This part is the face on the right of a drone's fuselage that the detachable wing is pushed against. 3,000 a year.

Distances run inward from the wing's root face, y aft from the nose, z up from the boom's axis. From 2 to 5 mm in lies a plywood plate. It has 12.2 mm holes at y 270, 296, 371 and 389, z 18.5, and openings of 6.5 x 5.5 mm at y 264 and 383, z 4 and 33. One more, 41 x 13 mm, lies round y 339, z 18.5. The part is glued to the plywood, in a pocket of the foam skin from y 255.8 to 408.2 and z -3.2 to 40.2, with 4 mm corners.

Through the part pass two 8 mm spars (y 296, 371) and two 8 mm wing studs (y 270, 389). It also holds a plug at y 339: body 27 x 10 mm, screws 33.3 mm apart.

Behind the plywood a latch slide, 3.8 mm thick, moves 3 mm fore and aft; its two hooks catch the studs. This part must guide it through the four openings and keep it from falling off. Each spar presses with up to 90 N. Wings go on and off at every outing.

One piece has to locate spars, studs, plug and latch relative to each other, so I put all of these on a single moulding. Glass-filled nylon stands the rubbing of spars and slide. The tool parts at the outer face, and everything else points inward.

The plate is 2 mm thick and 152 x 43 mm, which fills the depth in front of the plywood. Four 12 mm spigots, 3 mm long, enter the wood and pass the spar load to it over a wide edge. Their 8.2 mm bores give the spars and studs 0.1 mm all round.

Four posts of about 6.1 x 5 mm guide the slide. They are 7.2 mm long: 3 for the plywood, 3.8 for the slide and 0.2 of play on each side of it. A washer and a tapping screw in each post's end keep the slide on without clamping it.

The plug's window is 27.4 x 10.4 mm. Two 5.2 mm bosses behind it give its screws 6 mm of depth.

The part in build123d (millimetres):

```python
"""Right seat plate.

x counts from the fuselage's centre line, left +x. The left plate is drawn and then mirrored, so the finished part's root face is at x = -54 and inward is +x.
"""

from build123d import *

SIDES = (1, -1)  # aft and forward of the plug's middle
PLAY = 0.2  # on each side of the latch slide
PLY = 3
PILOT = 1.7
ROOT_X = 54
SPAR_YS = (296, 371)
SPAR_Z = 18.5
SPAR_D = 8
STUD_YS = (270, 389)
PLUG_Y = 339
PLUG_HOLES = 33.3
PLUG_BODY = (27, 10)
SEAT_Y, SEAT_Z, SEAT_T = (256, 408), (-3, 40), 2
LATCH_T = 3.8
LATCH_Z = 33
LATCH_LEAD = 6
LATCH_POST = (6, 5)
LATCH_POSTS = [(y - LATCH_LEAD, z) for z in (LATCH_Z, 2 * SPAR_Z - LATCH_Z) for y in STUD_YS]  # above and below each hook, so the studs can't cock the slide


def pin(d, start, end, end_d=None):
    """A cylinder or cone between two points."""
    way = Vector(end) - Vector(start)
    plane = Plane(start, z_dir=way)
    return Solid.make_cylinder(d / 2, way.length, plane) if end_d is None else Solid.make_cone(d / 2, end_d / 2, way.length, plane)


def side_plane(x):
    """Sketches on it are in y and z, and extrude toward +x."""
    return Plane.YZ.offset(x)


def rectangle(u0, u1, v0, v1):
    return [(u0, v0), (u1, v0), (u1, v1), (u0, v1)]


def prism(plane, outline, depth, radius=0.0, taper=0.0):
    """An outline with round corners, extruded with draft."""
    with BuildPart() as body:
        with BuildSketch(plane) as sketch:
            Polygon(*outline, align=None)
            if radius:
                fillet(sketch.vertices(), radius)
        extrude(amount=depth, taper=taper)
    return body.part


PLUG_SCREW_YS = [PLUG_Y + side * PLUG_HOLES / 2 for side in SIDES]
SEAT_X = ROOT_X - SEAT_T
LATCH_X = SEAT_X - PLY - PLAY - LATCH_T  # its inner face


def make_left_seat_plate():
    (length, height), post = LATCH_POST, SEAT_X - LATCH_X + PLAY
    with BuildPart() as seat:
        add(prism(side_plane(SEAT_X), rectangle(*SEAT_Y, *SEAT_Z), SEAT_T, 4))
        for y in SPAR_YS + STUD_YS:
            add(pin(12, (SEAT_X, y, SPAR_Z), (SEAT_X - PLY, y, SPAR_Z), 11.8))
        for y in PLUG_SCREW_YS:
            add(pin(5.2, (SEAT_X, y, SPAR_Z), (SEAT_X - 4, y, SPAR_Z), 5))
        for y, z in LATCH_POSTS:
            add(prism(side_plane(SEAT_X), rectangle(y - length / 2 - 0.07, y + length / 2 + 0.07, z - height / 2, z + height / 2), -post, taper=0.6))
            add(pin(PILOT, (SEAT_X + 0.5, y, z), (LATCH_X - 1, y, z)), mode=Mode.SUBTRACT)
        with BuildSketch(side_plane(ROOT_X)):
            with Locations(*[(y, SPAR_Z) for y in SPAR_YS + STUD_YS]):
                Circle(SPAR_D / 2 + 0.1)
            with Locations(*[(y, SPAR_Z) for y in PLUG_SCREW_YS]):
                Circle(PILOT / 2)
            with Locations((PLUG_Y, SPAR_Z)):
                RectangleRounded(PLUG_BODY[0] + 0.4, PLUG_BODY[1] + 0.4, 2)
        extrude(amount=-10, mode=Mode.SUBTRACT)
    return seat.part


piece = make_left_seat_plate()

with BuildPart() as other:
    add(piece)
    mirror(about=Plane.YZ, mode=Mode.REPLACE)

result = other.part
```
